In a circuit breaker's pole this lever swings 24.6° on a 2 mm axle and holds, 13.2 mm from it, the steel pin on which moving contact and latch turn, 1.6 mm thick in this lever and 2.2 mm beyond the shoulder that lands on it. Measured from the pole's middle plane, it has 0.8 to 5.5 mm on the base side, shared with a spring round the axle (4.6 mm inside, 2.4 mm high) that needs an anchor; it also drives a 2.2 mm slot in the flag, 8 mm from the axle and 5.7 to 7 mm deep, stops the latch 4 mm from the pin at 2.6 to 4.6 mm on the cover side, anchors the latch's spring at the same spot but 1 mm on that side, and limits the trip lever's 2 mm peg, 9 mm from the axle, to 19.5°. The contact pushes the pin with 22 N at the middle plane and the latch pushes back with 18 N 3.6 mm nearer the cover; 1,000,000 are needed a year.

Five neighbours meet this lever at different heights, so I made it a flat plate with everything standing square on it. A mould that opens one way then forms it all. PBT-GF30 takes up little moisture, so the 1.58 mm hole keeps its grip on the 1.6 mm pin.

- **Plate:** 2 mm thick, 3.4 to 5.4 mm from the middle plane. This leaves 2.5 mm above it for the 2.4 mm spring.
- **Hubs:** 4.2 mm across, rising to 0.9 mm. One centres the spring. The other lengthens the pin's hole to 4.5 mm, because the two pushes tip the pin by about 18 x 4.5 - 22 x 0.9 = 61 N mm.
- **Curved slot:** 2.3 mm wide, whose ends stop the trip lever's peg.
- **Post:** 8 mm above the plate, past the contact, to stop the latch and anchor its spring.
- **Flag peg:** 2 mm across, 1.5 mm high, on the plate's other face.

CAD program (build123d, mm):

```python
"""Carrier. Origin on the pivot, lying at OFF."""

from contextlib import contextmanager
from build123d import *

def polar(r, angle):
    return Vector(r, 0).rotate(Axis.Z, angle)


PITCH = 17.5
WALL = 1.6
DRAFT = 0.6
PLAY = 0.1
SIDE = PITCH / 2
FLOOR = SIDE - WALL
AXLE_D = 2
HUB_D = 4.2
HUB_Z = 5.4
LATCH_R = 13.2
LATCH_A = 104
PIN_SHANK = 1.6
GRIP = 0.02
CARRIER_W, CARRIER_Z, ARM_Z, LEVER_Z, LEVER_T = 5.4, -3.4, 0.9, 2.6, 2
PEG_D, STOP_R, STOP_A, ANCHOR_R, ANCHOR_A, POST_R, POST_A = 2, 9, 44, 5.7, 192, 4, 20
TRIP_A = 19.5
LATCH_AT = polar(LATCH_R, LATCH_A)
ANCHOR = polar(ANCHOR_R, ANCHOR_A)
FLAG_A = 7
FLAG_PEG = 8


def level(z):
    return Plane.XY.offset(z)


def discs(d, *centres, mode=Mode.ADD):
    with Locations(*centres):
        Circle(d / 2, mode=mode)


def bars(width, *points):
    """Round-ended bars from each point to the next."""
    for a, b in zip(points, points[1:]):
        SlotCenterPoint((Vector(a) + Vector(b)) / 2, b, width)


@contextmanager
def drafted(z, amount, mode=Mode.ADD, both=False, angle=DRAFT):
    """A sketch at height z that is extruded along Z, its walls leaning in by the draft."""
    with BuildSketch(level(z), mode=Mode.PRIVATE) as sketch:
        yield sketch
    for height in (amount, -amount) if both else (amount,):
        prisms = [Solid.extrude(face, (0, 0, height)) for face in sketch.sketch.faces()]
        add([p.draft(p.faces().filter_by(Plane.XY, reverse=True), Plane((0, 0, z), z_dir=(0, 0, height)), angle) for p in prisms], mode=mode)


post, slot = LATCH_AT + polar(POST_R, POST_A), [polar(STOP_R, STOP_A - a) for a in (1, TRIP_A - 1)]
with BuildPart() as part:
    with BuildSketch(level(-HUB_Z)):
        bars(CARRIER_W, (0, 0), LATCH_AT)
        bars(4.4, (0, 0), *slot, (0, 0))
        bars(3, (0, 0), ANCHOR)
        bars(2.4, LATCH_AT * 0.8, post, LATCH_AT)
        Polygon((0, 0), slot[0], polar(STOP_R, LATCH_A), align=None)
        SlotArc(Edge.make_circle(STOP_R, start_angle=STOP_A + 1 - TRIP_A, end_angle=STOP_A - 1), PEG_D + 0.3, mode=Mode.SUBTRACT)  # stops the trip lever
    extrude(amount=CARRIER_Z + HUB_Z)
    with BuildSketch(level(CARRIER_Z)):
        discs(HUB_D, (0, 0), LATCH_AT)
        discs(PEG_D, ANCHOR)
    extrude(amount=-ARM_Z - CARRIER_Z)
    with drafted(-HUB_Z, HUB_Z + 0.25 - FLOOR):  # peg that drives the flag
        discs(PEG_D, polar(FLAG_PEG, 90 + FLAG_A))
    with drafted(-HUB_Z, HUB_Z + LEVER_Z + LEVER_T):  # post: the latch's rest, and anchor of its spring
        discs(PEG_D + 0.14, post)
    Hole((AXLE_D + PLAY) / 2)
    with Locations(LATCH_AT):
        Hole((PIN_SHANK - GRIP) / 2)

result = part.part
```
